This upright wall is the spine of a driverless stacker's welded chassis, with the mast in front and electronics behind. Datum: centre line (y, to the right seen from behind) and floor (z).

- Side plates: inner faces at y ±435, from z 30. Brackets take 10 mm inside them above z 1,190. Room ends at z 1,240.
- Chain tie at z 1,012.5: M12 screws at y ±176 and ±224, 10 mm dowels at ±200. It pulls up with 19 kN, 37 mm ahead of the wall. A 20 × 65 mm bar behind joins the mast.
- Electronics, M6: y −153 and 128, z 672 and 1,173.
- Rating plate, 3 mm rivets: y 60 and 170, z 920 and 990.
- M12 switches, adjustable ±5 in height: (120, 120), (−310, 957).
- M12 cable glands: (±178, 1,060).
- Grommets: 20 mm at (100, 1,063), 30 mm at (−200, 92).

Indoor use; 400 a year.

The wall has to locate many things in one plane, so it is one laser-cut plate of S235, 870 mm wide and 1,190 mm high. The chains' moment is 19 kN × 37 mm = 0.7 kN m. The bar behind leads it into the mast, so it doesn't set the thickness. I choose 6 mm, which gives the M6 screws one diameter of thread without nuts.

The top corners step in by 20 mm from z 1,180, which clears the brackets. The switches get upright slots, 12.5 mm wide with 10 mm between end centres, for their ±5 mm.

The tie's dowel holes are reamed through wall, bar and tie together after welding, since heat would shift holes made earlier. Outline and slots get a 0.3 mm edge break by brush, because cables and hands pass there.

The part in FreeCAD (millimetres):

```python
"""Bulkhead."""

import FreeCAD as App
import Part
from FreeCAD import Vector

SIDES = (-1, 1)  # towards -y and towards +y
CLEAR = {3: 3.4, 4: 4.5, 5: 5.5, 6: 6.6, 8: 9, 10: 11, 12: 13.5, 16: 17.5}  # ISO 273, medium
EDGE_BREAK = 0.3  # on the cut edges that a hand or a tied cable meets: large pieces are brushed at the bench, small ones are tumbled and drawn square
GROMMET_HOLE = 20
CABLE_GLAND = 12
SENSOR_HOLE = 12.5
BODY_Y = 440
SHELL_T = 5
SHELL_Z = 30
WALL_T, WALL_TOP = 6, 1220  # bulkhead
RATING_PLATE_AT = (115, 955)
RATING_RIVETS = (110, 70)
RIVET = (3, 6, 5.2, 1.8)  # ISO 8746: shank and its length, head and its height
LEG_Z1 = 76
BASE_Z = 70
LOWER_TIE_Z = 44
TIE_Z = 1000
TIE_T = 25
TIE_SCREW_Y, TIE_DOWEL_Y, TIE_DOWEL = (-224, -176, 176, 224), (-200, 200), (10, 40)  # the dowels take the pull of the chains, in holes reamed through tie and chassis together
LIMIT_SWITCHES = [(120, LEG_Z1 + LOWER_TIE_Z), (-310, 957)]
LIMIT_SET = 5  # each is set up or down in a slot
HEIGHT_ENCODER = (168, 100)
HARNESS_Y = 178
HARNESS_Z = 1060
PORT_H = 22
HOSE_Y = -200
HOSE_HOLE = 30
PANEL_Y = (-165, 140)
PANEL_Z = (660, 1185)
PANEL_HOLES = [(y, z) for y in (PANEL_Y[0] + 12, PANEL_Y[1] - 12) for z in (PANEL_Z[0] + 12, PANEL_Z[1] - 12)]


def corners(width, height):
    return [(i * width / 2, j * height / 2) for i in SIDES for j in SIDES]


def holes(d, depth, places):
    """Cylinders along x that cut a hole at each place (y, z)."""
    return [Part.makeCylinder(d / 2, depth, Vector(0, y, z), Vector(1, 0, 0)) for y, z in places]


def slot(y, z, travel, d, depth):
    """An upright slot for a shank of diameter d that moves by travel each way."""
    r = d / 2
    low, high = z - travel, z + travel
    wire = Part.Wire([
        Part.LineSegment(Vector(0, y + r, low), Vector(0, y + r, high)).toShape(),
        Part.Arc(Vector(0, y + r, high), Vector(0, y, high + r), Vector(0, y - r, high)).toShape(),
        Part.LineSegment(Vector(0, y - r, high), Vector(0, y - r, low)).toShape(),
        Part.Arc(Vector(0, y - r, low), Vector(0, y, low - r), Vector(0, y + r, low)).toShape(),
    ])
    return Part.Face(wire).extrude(Vector(depth, 0, 0))


def break_edges(sheet, size):
    """Chamfers outline and openings on both faces of a flat sheet across x, but not its round holes; 0 leaves it as cut."""
    if not size:
        return sheet
    rim = [e for e in sheet.Edges if len(e.Vertexes) == 2 and abs(e.Vertexes[0].X - e.Vertexes[1].X) < 1e-6]
    return sheet.makeChamfer(size, rim)


def mirrored(half):
    """The points of a half outline, followed by their images across the second axis."""
    return [*half, *((-u, v) for u, v in reversed(half))]


PLATE_RIVETS = [(RATING_PLATE_AT[0] + y, RATING_PLATE_AT[1] + z) for y, z in corners(*RATING_RIVETS)]
HARNESS_WAYS, ENCODER_WAY = [(side * HARNESS_Y, HARNESS_Z) for side in SIDES], (HEIGHT_ENCODER[1], HARNESS_Z + 3)
TIE_HOLES, TIE_DOWELS = ([(y, TIE_Z + TIE_T / 2) for y in ys] for ys in (TIE_SCREW_Y, TIE_DOWEL_Y))

half, notch = BODY_Y - SHELL_T, WALL_TOP - 40
points = [Vector(0, y, z) for y, z in mirrored([(half, SHELL_Z), (half, notch), (half - 20, notch), (half - 20, WALL_TOP)])]
plate = Part.Face(Part.makePolygon([*points, points[0]])).extrude(Vector(WALL_T, 0, 0))

# inner corners of the notches
inner = [Vector(WALL_T / 2, side * (half - 20), notch) for side in SIDES]
plate = plate.makeFillet(6, [e for e in plate.Edges if any(e.CenterOfMass.distanceToPoint(p) < 0.01 for p in inner)])

cutters = []
for d, spots in (
    (CLEAR[12], TIE_HOLES),
    (HOSE_HOLE, [(HOSE_Y, BASE_Z + PORT_H)]),
    (TIE_DOWEL[0], TIE_DOWELS),
    (GROMMET_HOLE, [ENCODER_WAY]),
    (CABLE_GLAND, HARNESS_WAYS),
    (6, PANEL_HOLES),
    (RIVET[0], PLATE_RIVETS),
):
    cutters += holes(d, WALL_T, spots)
cutters += [slot(y, z, LIMIT_SET, SENSOR_HOLE, WALL_T) for y, z in LIMIT_SWITCHES]
plate = plate.cut(cutters)

result = break_edges(plate, EDGE_BREAK)
Part.show(result)
```
